A robot floor track needs a member at each of its six foot stations to tie its two side beams together, 360 a year, indoors and under covers. Measured from the middle between the beams and from their undersides, the beams' inner faces lie 140 mm to each side and round off into the undersides with a 12 mm radius; on top, one or two cable trays end with 40 mm long tabs, each held by an M5 screw 12 mm toward the motor side and 20 mm before or behind the station's line; and a cover frame or coupling plate may bolt to the front with M8 screws 95 and 35 mm toward the motor side and 62 and 122 mm the other way, 20 mm up. The loaded rail's 19 kN acts 65 mm inboard of the foot's screws, and a roof frame 383 mm up must leave room for a 2 mm tray and a chain loop 336 mm high.

Height decides this part. Tray and chain loop take 338 of the 383 mm, so at most 45 mm is left; a 40 mm high section keeps 5 mm free.

The offset rail load gives 19 kN × 65 mm = 1.2 kN m. I choose S355 box section, 100 × 40 × 6 mm, with a section modulus of about 16,000 mm³ at the tray screws' holes. If one tube took the whole moment, it would see about 77 MPa.

The 100 mm width lies along the track. Between the rounded corners it leaves 82 mm of flat top, just enough for the two 40 mm tabs.

The tube is sawn square to 280 mm and welded between the beams. Its bottom wall doesn't meet them: their rounded corners leave a gap of 1.6 mm at the wall's inner face and 12 mm at its underside. A plain fillet won't bridge that, so I specify a groove weld there: with the bed turned over, the gap is filled from the underside to the wall's full 6 mm, and round the tube's two lower corners; the other three sides take a fillet. A comment in the model says so. The 6 mm wall takes the M5 and M8 threads directly, so no nuts have to be reached inside. All six stations get the same holes, which keeps it to one piece.

The model, in CadQuery:

```python
"""Cross tube.

x = 0 is the middle between the beams, with the motor side at -x; y = 0 is the station's line, with the front at -y.
z = 0 is the tube's mid-height, 20 mm above the beams' undersides.
"""

import cadquery as cq

SIDES = (-1, 1)
BEAM_W = 80
BEAM_X = 180
BEAM_IN = BEAM_X - BEAM_W / 2
CROSS_W, CROSS_H, CROSS_WALL, CROSS_R = 100, 40, 6, 9  # low, so that the cable chain passes over it
TRAY_SCREW_X = -12
TRAY_SCREW_Y = 20
CROSS_TRAY_SCREWS = [(TRAY_SCREW_X, s * TRAY_SCREW_Y) for s in SIDES]
CROSS_SUPPORT_SCREWS = [(x, 0) for x in (-95, -35, 62, 122)]

bore = (
    cq.Workplane("XY")
    .box(2 * BEAM_IN, CROSS_W - 2 * CROSS_WALL, CROSS_H - 2 * CROSS_WALL)
    .edges("|X")
    .fillet(CROSS_R - CROSS_WALL)
)

# Sawn square. At each end the bottom wall gets a groove weld, filled from the underside to its full thickness; the other three sides get a fillet
tube = (
    cq.Workplane("XY")
    .box(2 * BEAM_IN, CROSS_W, CROSS_H)
    .edges("|X")
    .fillet(CROSS_R)
    .cut(bore)
)
tube = (
    tube.copyWorkplane(cq.Workplane("XY", origin=(0, 0, CROSS_H / 2)))
    .pushPoints(CROSS_TRAY_SCREWS)
    .hole(5, CROSS_WALL)
)
tube = (
    tube.copyWorkplane(cq.Workplane("XZ", origin=(0, -CROSS_W / 2, 0)))
    .pushPoints(CROSS_SUPPORT_SCREWS)
    .hole(8, CROSS_WALL)
)

result = tube
```
